Each flank of the robot's base carries a round blue lamp, and I need the black body that holds its light. It sits in a round recess 127.6 mm wide and 9 mm deep. Toward the front the flank curves away, so the recess is only 6.5 mm deep at its front edge. The recess floor is 3 mm thick and has three 3.4 mm screw holes on a 50 mm circle, one of them at the top. A 6 mm hole for the lead lies 45 mm forward of the centre. Screws can come only from behind.

The body must hold a diffuser ring, 103 mm outside, 77 mm inside and 3 mm thick, flush with its face. Close behind that goes an LED ring of 100 × 80 × 2 mm with soldered leads at its back. It may stand 3 mm out of the flank at most. One design must serve both flanks. Ten a year, indoors, brushed by passing legs.

Stepped ring grooves, bosses and a hollow back in one piece, ten times a year, suit sintered nylon, painted black. The disc is 127 mm across and 9 mm thick, so it lies flush with the flank where that is flat, and its front edge is rounded by 1 mm. Where the flank curves away, the disc stands 2.5 mm out; one of 10 mm would stand 3.5 mm out there, 0.5 mm more than allowed. At 9 mm, 2 mm of nylon is left behind the deeper groove.

The front groove is 3 mm deep, for the diffuser. A narrower groove goes on to 7 mm. The step between them leaves ledges about 1.5 mm wide for the diffuser to rest on. The LED ring lies directly behind it, with 2 mm left for solder and leads.

The middle is hollowed from behind to a 2 mm face. Three 8 mm bosses there take thread-forming screws through the recess floor, so no screw shows. On the other flank the lead hole comes out on the opposite hand, so the bezel has two, 45 mm to either side.

The part in FreeCAD (millimetres):

```python
"""Lamp bezel."""

import math
import FreeCAD as App
import Part
from FreeCAD import Vector

SIDES = (-1, 1)


def polar(radius, angle):
    return radius * math.cos(math.radians(angle)), radius * math.sin(math.radians(angle))


def bolt_circle(diameter, count=4, first=45):
    return [polar(diameter / 2, first + 360 * k / count) for k in range(count)]


PILOT = {2.2: 1.7, 2.9: 2.3}  # holes for thread-forming screws in nylon
BOSS_D = 8
PLAY = 0.3  # between the grooves and their rings, on the diameter
WALL = 3
LAMP_D = 127
LAMP_T = 9  # flush with the flat of the flank, and 2.5 out where it curves away
RING_OD, RING_ID, RING_T = 103, 77, 3
LED_OD, LED_ID, LED_T = 100, 80, 2
LAMP_FIXES = bolt_circle(50, 3, 90)
LAMP_LEAD, LAMP_LEAD_D = 45, 6  # the lead leaves this far ahead of the centre


def rod(diameter, z0, z1, places=((0, 0),)):
    """A cylinder, for a boss or a hole, from z0 to z1 at each place."""
    return [Part.makeCylinder(diameter / 2, z1 - z0, Vector(x, y, z0)) for x, y in places]


def make_lamp_bezel():
    bezel = rod(LAMP_D, 0, LAMP_T)[0]
    bezel = bezel.makeFillet(1, [e for e in bezel.Edges if e.CenterOfMass.z > LAMP_T - 0.01])
    for outer, inner, depth in ((RING_OD + PLAY, RING_ID - PLAY, RING_T), (LED_OD + PLAY, LED_ID - PLAY, RING_T + LED_T + 2)):
        groove = rod(outer, LAMP_T - depth, LAMP_T)[0].cut(rod(inner, LAMP_T - depth, LAMP_T)[0])
        bezel = bezel.cut(groove)
    bezel = bezel.cut(rod(RING_ID - 2 * WALL, 0, LAMP_T - 2))
    bezel = bezel.fuse(rod(BOSS_D, 0, LAMP_T - 2, LAMP_FIXES)).removeSplitter()
    bezel = bezel.cut(rod(PILOT[2.9], 0, LAMP_T - 2, LAMP_FIXES))
    bezel = bezel.cut(rod(LAMP_LEAD_D, 0, LAMP_T - RING_T - LED_T, [(s * LAMP_LEAD, 0) for s in SIDES]))
    return bezel.removeSplitter()


result = make_lamp_bezel()
Part.show(result)
```
